This piece holds the threaded stem of a levelling foot beside the chassis rail of a mobile robot cell. Measure x outward from the rail's side face, z up from its top, y along it from the foot's axis.

- Stem: M16 x 100, upright at x = 26. Its top end travels from z = +15 (foot raised) to −15 (trolley jacked up). It must lock anywhere in between; a key reaches it only along the rail, from the trolley's middle.
- Above: a plate with its underside at z = 0, a well in it for the stem's end, 18 mm wide and 16 mm deep, and M8 countersunk screws at x = 49, y = ±46, reaching 15 mm down.
- Outside: a pallet guide seats at x = 61, with M8 screws at y = ±22, z = −25, reaching 13 mm in.

The foot pushes up with 2.5 kN, and pallets knock the guide. One piece must serve all four corners. 80 a year, used on wet floors.

Everything here is a thread, so I use a plain steel block: S235 flat bar, sawn to 60 x 120 x 40 mm, drilled and tapped in a jig, tumbled, then zinc-plated to 8 µm and passivated. Blackening would be wrong for wet floors: blackened steel rusts there, and the stem and its lock would seize. Little zinc gets into the stem's and the lock's threads, so these are greased when the foot is fitted. The four other M8 threads get no grease, as their screws must stay tight when pallets knock the guide.

The 40 mm height comes from the stem. Jacked right up, the stem still has 25 mm of thread in the block, about one and a half diameters. The block starts 1 mm clear of the rail and ends at the guide's seat.

The lock is an M8 thread that meets the stem 20 mm below the top, so it still bears when the stem is at its lowest. From the end face a 9 mm bore runs 34 mm in, and only the last 18 mm are threaded, which keeps the cut short. The tap must still reach 52 mm in, with a shank that passes the 9 mm bore. The same hole is made from both ends, so one block fits every corner.

The four other M8 threads are 18 mm deep, more than either screw needs. The side pair ends about 9 mm short of the lock's hole.

The part in CadQuery (millimetres):

```python
"""Foot block. z = 0 on its top, x = 0 in its middle, 31 mm out from the rail's side face."""
# Zinc-plated to 8 µm and passivated after tapping; only the stem's and the lock's threads are greased, when the foot is fitted

import cadquery as cq

PITCH = {2.5: 0.45, 3: 0.5, 4: 0.7, 5: 0.8, 6: 1, 8: 1.25, 10: 1.5, 12: 1.75, 16: 2}
TAP_DRILL = {3: 2.5, 4: 3.3, 5: 4.2, 6: 5, 8: 6.8, 10: 8.5, 12: 10.2, 16: 14}
CLEAR = {2.5: 2.9, 3: 3.4, 4: 4.5, 5: 5.5, 6: 6.6, 8: 9, 10: 11}
RUN_OUT = 3  # pitches of drilled hole under a blind thread
RAIL = (100, 60)
RAIL_X = 180
RAIL_Z = 100
RAIL_TOP = RAIL_Z + RAIL[1] / 2
FOOT_X = 256
FOOT_BLOCK = (60, 120, 40)
FOOT_BOLT_X = (205, 279)
FOOT_BOLT_Y = 46
FOOT_LOCK = (8, 16)
FOOT_LOCK_WELL = 34
BLOCK_X, BLOCK_THREAD = RAIL_X + RAIL[0] / 2 + 1 + FOOT_BLOCK[0] / 2, 18
GUIDE_BOLT_Y = 22
GUIDE_BOLT_Z = 105


def tapped(places, size, depth):
    """A blind thread at the current places, with the drilled hole under it."""
    return places.cboreHole(TAP_DRILL[size], size, depth, depth + RUN_OUT * PITCH[size])


FOOT_LOCKS = [
    cq.Workplane(plane, origin=(FOOT_X - BLOCK_X, k * FOOT_BLOCK[1] / 2, -FOOT_BLOCK[2] / 2))
    for plane, k in (("ZX", 1), ("XZ", -1))
]  # at both ends, so that one block serves all corners

block = (
    cq.Workplane("XY", origin=(0, 0, -FOOT_BLOCK[2]))
    .box(*FOOT_BLOCK, centered=(True, True, False))
    .copyWorkplane(cq.Workplane("XY"))
    .pushPoints([(FOOT_X - BLOCK_X, 0)])
    .hole(16)
)
block = tapped(
    block.copyWorkplane(cq.Workplane("XY"))
    .pushPoints([(FOOT_BOLT_X[1] - BLOCK_X, y) for y in (-FOOT_BOLT_Y, FOOT_BOLT_Y)]),
    8,
    BLOCK_THREAD,
)
block = tapped(
    block.copyWorkplane(cq.Workplane("YZ", origin=(FOOT_BLOCK[0] / 2, 0, GUIDE_BOLT_Z - RAIL_TOP)))
    .pushPoints([(y, 0) for y in (-GUIDE_BOLT_Y, GUIDE_BOLT_Y)]),
    8,
    BLOCK_THREAD,
)
for lock in FOOT_LOCKS:
    block = (
        block.copyWorkplane(lock)
        .pushPoints([(0, 0)])
        .cboreHole(FOOT_LOCK[0], CLEAR[8], FOOT_LOCK_WELL, FOOT_BLOCK[1] / 2)
    )

result = block
```
